- Inside a sealed camera tilt drive, this part carries the gearmotor and stops it from turning.
- Datum: drive axis; z 0 is a shoulder in the housing.
- Housing: bore 63.95 mm after coating; the shoulder narrows it to 60.
- Gearmotor at z < 0: 42 mm body, 19.95 mm pilot 2 mm high, four M3 threads on radius 17.5.
- Output coupling: 17 mm across, turning, from z 3 to 9.5.
- Bearing head: its end face lies at z 10. A 3 mm dowel stands out of it by 4 mm on radius 24.
- The head's bearing, 26 mm outside, rests on this part and passes on 353 N of shaft thrust at proof pressure.
- Torque: 4 N m at most.
- Dry air. 40 a year.

The disc has three jobs: centre the motor, hold its torque and back up the bearing. Turning gives the outside and the bore true to each other.

The outside is 63.91 mm, 0.04 mm smaller than the coated bore. The thickness of 10 mm fills the gap between shoulder and head, so it needs no screws into the housing.

One 20 mm bore serves both ends. It takes the motor's pilot, clears the turning coupling by 1.5 mm all round, and still leaves a face from radius 10 to 13 under the bearing's outer ring.

The M3 heads sit in 5 mm counterbores, so they stay below that face. A 3.1 mm hole takes the dowel. At 4 N m the dowel carries 167 N, or 14 MPa on its 4 mm of length. The part stays dry, so 6061 is left bare.

The part in CadQuery (millimetres):

```python
"""Gearmotor plate. The housing's shoulder, z 0 in the brief, lies at z 143 here."""

import cadquery as cq

CLEAR = {3: 3.4, 4: 4.5, 5: 5.5, 6: 6.6, 8: 9}  # ISO 273, medium
LEAD_IN = 0.5
ANODISE = 0.05  # half of the hard coat grows outward, so a diameter changes by its thickness
DRIVE_BORE = 64
SHIELD_Z, SHIELD_T = 143, 10
SHIELD_D = DRIVE_BORE - ANODISE - 0.04
GEARMOTOR_PILOT = 20
GEARMOTOR_SCREW_R = 17.5
GEARMOTOR_SINK = 6.5
DOWEL_R = 24
DOWEL_HOLE = 3.1

plate = (
    cq.Workplane("XY", origin=(0, 0, SHIELD_Z))
    .circle(SHIELD_D / 2)
    .circle(GEARMOTOR_PILOT / 2)
    .extrude(SHIELD_T)
    .faces("<Z").edges().chamfer(LEAD_IN)
    .faces(">Z").edges(cq.selectors.RadiusNthSelector(-1)).chamfer(LEAD_IN)
)

plate = (
    plate.faces(">Z").workplane(origin=(0, 0, 0))
    .polarArray(GEARMOTOR_SCREW_R, 45, 360, 4)
    .cboreHole(CLEAR[3], GEARMOTOR_SINK, SHIELD_T / 2)
    .faces(">Z").workplane(origin=(0, 0, 0))
    .moveTo(DOWEL_R, 0)
    .hole(DOWEL_HOLE)
)

result = plate
```
